When a cargo release slides into its drone, this plate leads the way and covers the end of the mount block around the connector. The block's end is 37 mm wide and 18.5 mm high, with M3 threads 14 mm either side of the middle, 12.2 mm above the bottom edge. At that same height, in the middle and 0.2 mm behind the plate, stands a socket 20 mm wide and 6 mm high with seven blade ways at 2.5 mm pitch. The aircraft's plug must reach every way, and it drags on the socket each time the unit is pulled off. A lid lies over the plate's top edge. Crews push it home blind, outdoors; 300 a year.

This plate takes the knocks when a crew misses the socket, so it is 2.5 mm of 6061-T6, milled, tumbled and anodised. It matches the block's end at 37 × 18.5 mm, and its two upright outer edges are rounded by 2 mm to help it find its way in.

The window is a slot 21.4 × 6.2 mm with full round ends. Its straight part spans 15.2 mm and the outer blades stand 15 mm apart, so all seven are reached. The round ends cover the corners of the 20 × 6 mm socket, but these stand 0.2 mm behind the plate. The solder joints therefore have to bear the plug's everyday drag; the plate is a backstop, which catches the corners once the socket has shifted by those 0.2 mm. By then the joints may have cracked, so the socket must also be glued to its board with epoxy, which takes the drag off them.

Two M3 countersunk screws hold it. Their heads sink into the plate and stand only 0.15 mm proud of it.

The model, in build123d:

```python
"""Mount face, lying on its back: Y runs up from the bottom edge, Z outward from the block's end."""

from build123d import *

M3_CLEAR = 3.4
FLAT_HEAD_D = 5.8
MOUNT_W = 37
MOUNT_H = 18.5
FACE_T, FACE_R, FACE_SCREW_Y, FACE_Z = 2.5, 2, 14, 12.2
PORTHOLE_L, PORTHOLE_H = 21.4, 6.2


def span(x0, x1, y0, y1, radius=0.0):
    """A rectangle between two pairs of limits."""
    with BuildSketch() as sketch:
        with Locations(((x0 + x1) / 2, (y0 + y1) / 2)):
            Rectangle(abs(x1 - x0), abs(y1 - y0))
        if radius:
            fillet(sketch.vertices(), radius)
    return sketch.sketch


with BuildPart() as plate:
    extrude(span(-MOUNT_W / 2, MOUNT_W / 2, 0, MOUNT_H), amount=FACE_T)
    fillet(plate.edges().filter_by(Axis.Y).group_by(Axis.Z)[-1], FACE_R)
    with BuildSketch():
        with Locations((0, FACE_Z)):
            SlotOverall(PORTHOLE_L, PORTHOLE_H)
    extrude(amount=FACE_T, mode=Mode.SUBTRACT)
    with Locations((-FACE_SCREW_Y, FACE_Z, FACE_T), (FACE_SCREW_Y, FACE_Z, FACE_T)):
        CounterSinkHole(M3_CLEAR / 2, FLAT_HEAD_D / 2, counter_sink_angle=90)

result = plate.part
```
